A powered shoulder support stands on a hip belt. This part lies between the belt's fabric cover and the wearer.

- Follow the belt's line from the middle of the back, each way: 141.5 mm to a rear corner (80° turn, 76 mm radius), 207 mm to a front corner (88° turn, 70 mm radius), then 128 mm to the tip. Lengths run to the corners' sharp points.
- The cover is 110 mm high and narrows to 60 mm over the last 60 mm at each tip, where a 50 mm waist strap is sewn on.
- Eight rivet ends with washers stand 2.3 mm in from the cover, and must not be felt.
- Up to 290 N downward passes to the hips.
- Worn over work clothes, -20 to 50 °C, with sweat.
- 150 a year.

The pad has to spread load and bury rivets while bending round two tight corners on each side. Foam does all three, and being flat it can be cut from sheet and sewn in, with no shaped tool. It must be a firm closed-cell foam, such as cross-linked polyethylene: a soft open-cell one would soak up sweat and go flat over the rivets.

Taking the rounded corners off the given line leaves a strip 855 mm long. I make it 110 mm high, like the cover, so no hard edge is left bare. That gives about 91,000 mm², and 290 N is then only 3 kPa of shear.

Thickness is 5 mm. The rivets take 2.3 mm of it, leaving 2.7 mm over them; a 2 mm sheet would let them through.

Over the last 60 mm the strip narrows evenly to 60 mm, as the cover does. That leaves 5 mm above and below the 50 mm waist strap and takes bulk away from the buckle. There are no holes, since the rivets should stay covered.

The model, in CadQuery:

```python
"""Belt pad, drawn as worn.

The given line runs through the middle of its thickness and height. X points to the wearer's right, Y forward and Z up; the middle of the back lies at Y = -111.5.
"""

import math
import cadquery as cq

HAND = (-1, 1)
BELT_H = 110
BELT_PAD = 5
BELT_BACK, BELT_CORNER, BELT_R, BELT_SPLAY = -111.5, 141.5, 76, 10
FRONT_R = 70
END_H = 60


def polar(r, angle):
    return r * math.cos(math.radians(angle)), r * math.sin(math.radians(angle))


def belt_line(out):
    """Start, middle and end of both right-hand bends, then the tip, out from the middle of the pad."""
    stops = []
    heading, (x, y) = 0, (0, BELT_BACK)
    for length, turn, radius in ((BELT_CORNER, 90 - BELT_SPLAY, BELT_R), (207, 88, FRONT_R)):
        x, y = x + polar(length, heading)[0], y + polar(length, heading)[1]
        dx, dy = polar(radius / math.cos(math.radians(turn / 2)), heading + turn / 2 + 90)
        for part in (0, 0.5, 1):
            px, py = polar(radius + out, heading + turn * part - 90)
            stops.append((x + dx + px, y + dy + py))
        heading += turn
    (rx, ry), (dx, dy) = polar(128, heading), polar(out, heading - 90)
    return [*stops, (x + rx + dx, y + ry + dy)]


outer, inner = belt_line(BELT_PAD / 2), belt_line(-BELT_PAD / 2)

# Right half of the pad at full height
half = (
    cq.Workplane("XY")
    .moveTo(0, BELT_BACK - BELT_PAD / 2)
    .lineTo(*outer[0])
    .threePointArc(outer[1], outer[2])
    .lineTo(*outer[3])
    .threePointArc(outer[4], outer[5])
    .lineTo(*outer[6])
    .lineTo(*inner[6])
    .lineTo(*inner[5])
    .threePointArc(inner[4], inner[3])
    .lineTo(*inner[2])
    .threePointArc(inner[1], inner[0])
    .lineTo(0, BELT_BACK + BELT_PAD / 2)
    .close()
    .extrude(BELT_H / 2, both=True)
)

# The last straight run narrows from the bend to the tip
bend_end, tip = (cq.Vector(*p, 0) for p in belt_line(0)[-2:])
along = bend_end - tip
run, drop = along.Length, (BELT_H - END_H) / 2
end_plane = cq.Plane(origin=tip, xDir=along, normal=along.cross(cq.Vector(0, 0, 1)))
for side in HAND:
    taper = (
        cq.Workplane(end_plane)
        .polyline([
            (-run, side * (END_H / 2 - drop)),
            (2 * run, side * (END_H / 2 + 2 * drop)),
            (-run, side * (END_H / 2 + 2 * drop)),
        ])
        .close()
        .extrude(BELT_PAD, both=True)
    )
    half = half.cut(taper)

result = half.mirror("YZ", union=True).clean()
```
